The working head of a screeding robot wears a splash cover. One folded strip of 1.9 mm 5052 aluminium forms its front, slope and top; this piece closes either flank. Coordinates are forward and up from the flank's lower rear corner, in mm.

- The strip's outside runs from (0, 236) up to (0, 252), then to (198, 252), (246, 154) and (246, 0), with 3.9 mm outside radius at its three bends. Its edge meets the flank's inner face.
- M4 threads in the frame behind, 0.3 mm from that face: (157, 231), (157, 164), (27, 103), (50, 74), (50, 9), (208, 26), (9, 170).
- The flank covers the frame down to height 0 and back to 0.
- It takes knocks and splashes, no working load. Joints must shed water.
- 600 a year, both flanks alike.

Nothing here carries load, so the flank can be a flat blank. I keep the strip's alloy and gauge, 1.9 mm 5052: the two weld well together, and equal thickness heats evenly.

The outline follows the strip's outside, so the blank laps the strip's edge and the weld runs along the outer corner, where it can be dressed. The 3.9 mm radii match the bends. The front lower corner stays square because the strip ends square there. The rear lower corner is free and gets the same radius, so it doesn't cut hands.

Seven 4.5 mm holes take the M4 screws with 0.25 mm of play all round for weld distortion. Without folds or countersinks the blank has no left or right, and one laser program serves both flanks. Paint follows after welding, so it covers the seams.

The model, in CadQuery:

```python
"""Head cover side. x runs to the rear and y up; the flank's lower rear corner, before rounding, lies at (-152, 122)."""

import cadquery as cq

SHEET = 1.9
BEND_R = 2
HEAD_X = (-398, -152)
HEAD_Z = (122, 374)
NOSE_X = -350
NOSE_Z = 276
COVER_SCREWS = [(-309, 353), (-309, 286), (-179, 225), (-202, 196), (-202, 131), (-360, 148), (-161, 292)]
CLEARANCE = {3: 3.4, 4: 4.5, 5: 5.5, 6: 6.6, 8: 9}

COVER_PROFILE = [
    (HEAD_X[1], HEAD_Z[1]),
    (NOSE_X, HEAD_Z[1]),
    (HEAD_X[0], NOSE_Z),
    (HEAD_X[0], HEAD_Z[0]),
    (HEAD_X[1], HEAD_Z[0]),
]

result = (
    cq.Workplane("XY")
    .polyline(COVER_PROFILE)
    .close()
    .extrude(SHEET)
    # all corners rounded but the lower front one
    .edges("|Z and (not (<X and <Y))")
    .fillet(BEND_R + SHEET)
    .faces(">Z")
    .workplane(origin=(0, 0, 0))
    .pushPoints(COVER_SCREWS)
    .hole(CLEARANCE[4])
)
```
